The cables of a robot arm drop through the middle of its base and twist there as the arm turns ±170°. Their lower end must be tied to something that stands still.

Datum: the turning axis, with the floor at z = 0. You may fix to the underside of a steel motor plate at z 152, where two M3 threads stand at x 33, y ±8. The bundle is 12.6 mm across and leaves a guard tube, 33 mm outside, at z 146. Its free length up to the turning tie is about 379 mm less the height of your tie. The screened pairs in it bear 743° a metre at most, and we want a third in hand. The motor's flank is at x 40, and the base's cover at z 6. Allow for a sideways pull of 20 N at the tie, and let no bare edge touch the wires. 800 a year.

Length is what saves these wires. Tied just under the plate, at z 138, they would have 241 mm to twist in, and 170° would mean 705° a metre. I hang the tie at z 34 instead. That gives 345 mm and 493°, a third below the limit.

So the piece is a long tongue, reaching 124 mm down from a small foot with two screws. It is laser-cut from 2 mm S355 with one bend. The foot reaches toward the axis, and the bend turns the tongue down into the space between the bundle and the motor.

The tongue is 18 mm wide. A pull of 20 N on a lever of about 113 mm bends it to 20 × 113 / 12 = 190 MPa. At 10 mm wide it would reach 340 MPa, close to yield.

Small ears at the tip keep a push-on rubber grip and the tie from slipping off. The grip covers the cut edges.

The part in build123d (millimetres):

```python
"""Cable strut. It holds the harness low in the base, so that the turning arm twists a long stretch of it.

z = 0 is the foot's face on the motor plate, with the origin midway between the two screws. z points down to the floor, and y toward the turning axis.
"""

import math
from build123d import *

CLEAR = {3: 3.4, 4: 4.5, 5: 5.5, 6: 6.6, 8: 9}
BRACKET_T, BRACKET_BEND, BRACKET_FOOT, BRACKET_PITCH = 2, 3, (24, 8), 16
TONGUE_W = 10
TONGUE_L = 20
TONGUE_OFFSET = 9.5
TONGUE_EAR = 1
STRUT_W = 18
STRUT_L = 124


def facing(origin, normal, x_dir):
    return Plane(origin, x_dir, normal).location


def far(y, x=0, z=0):
    return facing((x, y, z), (0, 1, 0), (-1, 0, 0))


def both_sides(spots):
    return [*spots, *[(-x, *rest) for x, *rest in reversed(spots)]]


def flat_face(edges):
    face = Face(Wire(edges))
    return face if face.normal_at().Z > 0 else -face


def rounded(corners):
    """A polygon through (x, y) or (x, y, corner radius)."""
    points, runs = [Vector(c[0], c[1]) for c in corners], []
    for k, corner in enumerate(corners):
        p, r = points[k], corner[2] if len(corner) > 2 else 0
        a, b = (points[k - 1] - p).normalized(), (points[(k + 1) % len(points)] - p).normalized()
        half = math.acos(max(a.dot(b), -1)) / 2
        runs.append([p + a * (r / math.tan(half)), p + (a + b).normalized() * (r / math.sin(half) - r), p + b * (r / math.tan(half))] if r else [p])
    edges = []
    for run, following in zip(runs, runs[1:] + runs[:1]):
        edges += [Edge.make_three_point_arc(*run)] if len(run) > 1 else []
        edges.append(Edge.make_line(run[-1], following[0]))
    return flat_face(edges)


def oblong(x0, x1, y0, y1, r=0):
    return rounded([(x0, y0, r), (x1, y0, r), (x1, y1, r), (x0, y1, r)])


def disc(d, x=0, y=0):
    return Pos(x, y) * Face(Wire.make_circle(d / 2))


BRACKET_SCREWS = both_sides([(BRACKET_PITCH / 2, 0)])


def plate_sketch(outline, *openings):
    with BuildSketch() as sketch:
        add(outline)
        for opening in openings:
            add(opening, mode=Mode.SUBTRACT)
    return sketch.sketch.face()


def screw_holes(spots, thread):
    return [disc(CLEAR[thread], x, y) for x, y in spots]


def tongue(start, end, width):
    """The strip that a bundle is tied to; the ears at its tip keep the pad and the tie on."""
    half = width / 2
    return [(half, start), (half, end - 3), (half + TONGUE_EAR, end - 3, 0.5), (half + TONGUE_EAR, end, 1)]


def bracket_sketch(length, width=TONGUE_W):
    half, edge = BRACKET_FOOT[0] / 2, BRACKET_FOOT[1] / 2
    return plate_sketch(rounded(both_sides([(half, -edge, 2), (half, edge, 2), *tongue(edge, length, width)])), *screw_holes(BRACKET_SCREWS, 3))


height = STRUT_L
width = STRUT_W

t, start, rise = BRACKET_T, TONGUE_OFFSET - BRACKET_T / 2 - BRACKET_BEND, BRACKET_BEND + BRACKET_T
with BuildPart() as bracket:
    extrude(bracket_sketch(TONGUE_L, width), t, dir=(0, 0, 1))
    extrude(oblong(-20, 20, start, 40), t, mode=Mode.SUBTRACT)
    revolve(far(start) * oblong(-width / 2, width / 2, 0, t), Axis((0, start, rise), (1, 0, 0)), 90)
    extrude(far(start + BRACKET_BEND) * rounded(both_sides(tongue(rise, height, width))), t)

result = bracket.part
```
